The hollow rod of a leg needs a closed end that its upper fork can be bolted to. Datum: the rod's end face, z outward.

The rod is S355, ground to 129.94 mm outside and then chromed to 130 h7, with a 100 mm bore. At z = 32 a flat 15 mm ring and then the fork are clamped on. Four M16 x 80 screws at (±32, ±17) come through both and reach 22 mm past that face. The fork's 36 mm centring spigot reaches 5 mm past it.

When the leg is retracted, this end lies inside the rod's bush and wiper, so its outside must run on from the rod without a step. In a hard stop it is pulled or pushed with up to 316 kN. We build 240 legs a year.

Bush and wiper run over the joint, so nothing may stand proud of the rod. That rules out a flange or an outside weld bead. The plug is welded on with a butt weld and then ground and chromed in one with the rod. S355 matches the rod for welding.

A 45° bevel, 13 mm deep, opens the joint down to a 2 mm root face. The bevelled section has 4,776 mm², so 316 kN gives 66 MPa. A 99.9 mm spigot, 35 mm long, lines the plug up in the rod's bore.

Four M16 threads are 26 mm deep, more than the screws reach. A pull of 316 kN is 79 kN a screw, or 503 MPa on 157 mm². A recess of 36.1 mm, 7 mm deep, takes the fork's spigot and leaves 2 mm under it.

It is turned in two chuckings and tapped in a jig after welding.

The part in CadQuery (millimetres):

```python
"""Rod plug."""

import cadquery as cq


def both(v):
    return -v, v


STROKE = 1500
PILOT = 0.1
FLANGE_T = 36
HOUSING_L = 500
Z_REAR = 212
Z_HOUSING = Z_REAR + FLANGE_T
Z_FRONT = Z_HOUSING + HOUSING_L
Z_FOOT = Z_FRONT + FLANGE_T
FOOT_FLANGE_T = 28
FOOT_NECK = 66
TUBE_L = 1720
Z_TUBE = Z_FOOT + FOOT_FLANGE_T + FOOT_NECK
RING_T = 27
HEAD_NECK = 20
POST_GAP = 118
CUSHION = 60
STRIKE_T = 15
Z_HEAD = Z_TUBE + TUBE_L + HEAD_NECK
Z_POST = Z_HEAD + RING_T
Z_COLLAR = Z_POST + POST_GAP
Z_STOP = Z_COLLAR + RING_T + CUSHION
Z_STRIKE = Z_STOP + RING_T - STRIKE_T
ROD_BEVEL = 13
ROD_D, ROD_WALL, ROD_L = 130, 15, 1745
ROD_GROUND = ROD_D - 0.06  # h7 once it is chromed
SLEEVE_IN = CUSHION + 25
Z_SLEEVE = Z_POST - SLEEVE_IN
PISTON_L = 140
PISTON_NECK = 25
Z_PISTON = Z_SLEEVE - STROKE - PISTON_L
Z_ROD = Z_PISTON + PISTON_L + PISTON_NECK
ROD_BORE, ROD_ROOT = ROD_D - 2 * ROD_WALL, ROD_GROUND - 2 * ROD_BEVEL  # honed H8; the root face of its welds
PLUG_IN, PLUG_PILOT = 35, 36
PLUG_L = Z_STRIKE - Z_ROD - ROD_L
PLUG_SPOTS = [(x, y) for x in both(32) for y in both(17)]
THREAD_D, THREAD_PITCH, THREAD_DEPTH = 16, 2, 26

# The half section as (r, z), up the outside and down the inside
half_section = [
    (0, -PLUG_IN),
    ((ROD_BORE - PILOT) / 2, -PLUG_IN),
    ((ROD_BORE - PILOT) / 2, 0),
    (ROD_ROOT / 2, 0),
    (ROD_GROUND / 2, ROD_BEVEL),
    (ROD_GROUND / 2, PLUG_L),
    ((PLUG_PILOT + PILOT) / 2, PLUG_L),
    ((PLUG_PILOT + PILOT) / 2, PLUG_L - 7),
    (0, PLUG_L - 7),
]

plug = (
    cq.Workplane("XZ")
    .polyline(half_section)
    .close()
    .revolve(360, (0, 0), (0, 1))
    .faces("<Z or >Z")
    .edges()
    .chamfer(1)  # lead-in chamfer on every outer corner
)

# Tapped holes: the tap drill runs two pitches past the thread
result = (
    plug.faces(">Z")
    .workplane(origin=(0, 0, PLUG_L))
    .pushPoints(PLUG_SPOTS)
    .hole(THREAD_D - THREAD_PITCH, THREAD_DEPTH + 2 * THREAD_PITCH)
    .faces(">Z")
    .workplane(origin=(0, 0, PLUG_L))
    .pushPoints(PLUG_SPOTS)
    .hole(THREAD_D, THREAD_DEPTH)
)
```
